This piece closes the end of a U-channel in a contest robot, once as the mast's foot and once as a carriage's end, so 600 are needed a year. Measured from the channel's axis, the flanges' inner faces lie at ±21 mm, the web's inner face at 21 and the open edge at 24; the 3 mm flanges have 3.5 mm cross slots centred 4 mm from the end, whose screw centres may lie 8.5 to 16 mm either side of the axis, and screw heads 5.5 mm across and 3 high sit on the web at ±6.1 mm, 9.2 mm from the end. Parts 3 to 6 mm thick bolt flat against the end with M3 screws 14 mm from the axis, round a 14 mm kit hole, and the mast's foot takes 100 N down and 9 N m tipping toward the web.

Threads are needed in two directions: into the edges for the flange screws, and through the face for whatever bolts on. That calls for a thick plate, milled from 6061-T6 flat bar.

It is 8 mm thick, so the edge threads lie at mid-thickness when the face is flush with the channel's end. The width is 41.9 mm, 0.05 clear a side. Four M3 threads, 6.5 mm deep, sit 16 mm either side of the axis, as far apart as the slots allow.

Four M3 threads go through the face round the 14 mm hole. Tipping about the web's outer edge, the farthest one pulls 9,000 × 38 / (38² + 2 × 24² + 10²) = 127 N, little for M3 with 6 mm of thread in aluminium.

The web's screw heads reach 1.5 mm into the plate's space. A notch 24 mm wide and 3.5 mm deep in that edge clears them.

The part in build123d (millimetres):

```python
"""End plate. The mast's foot and the carriage's end; the relief passes screw heads on the web."""

from build123d import *

CELL, WALL = 48, 3
INSIDE = CELL / 2 - WALL
BEARING_HOLE = 14
SLOT_OUTER = 16
END_SLOT_INSET = 4
DIAMOND = 14
M3 = 3
M3_CORE = 2.5
TAP_RUNOUT = 1
END_THICK = 2 * END_SLOT_INSET
END_WIDTH = 2 * INSIDE - 0.1
END_TAP = 6.5
END_HEIGHT = CELL - WALL
DOWN = (Align.CENTER, Align.CENTER, Align.MAX)
CORNER = (Align.MIN, Align.MIN)


def tapped(depth):
    """The room of a blind M3 hole, from z = 0 down."""
    with BuildPart(mode=Mode.PRIVATE) as part:
        Cylinder(M3 / 2, depth, align=DOWN)
        Cylinder(M3_CORE / 2, depth + TAP_RUNOUT, align=DOWN)
    return part.part


def end_blank(relief=0):
    """Closes a channel: the channel's axis is z, its open side +y. Four screws come through the flanges."""
    with BuildPart(mode=Mode.PRIVATE) as part:
        with BuildSketch() as sketch:
            with Locations((-END_WIDTH / 2, -INSIDE)):
                Rectangle(END_WIDTH, END_HEIGHT, align=CORNER)
            fillet(sketch.vertices(), 2)
            if relief:
                with Locations((0, -INSIDE - relief)):
                    RectangleRounded(24, 4 * relief, 3.4, mode=Mode.SUBTRACT)
        extrude(amount=END_THICK)
        with Locations(*(Plane((side * END_WIDTH / 2, y, END_THICK / 2), z_dir=(side, 0, 0)) for side in (-1, 1) for y in (-SLOT_OUTER, SLOT_OUTER))):
            add(tapped(END_TAP), mode=Mode.SUBTRACT)
    return part.part


with BuildPart() as part:
    add(end_blank(relief=3.5))
    Hole(BEARING_HOLE / 2)
    with PolarLocations(DIAMOND, 4):
        Hole(M3 / 2)

result = part.part
```
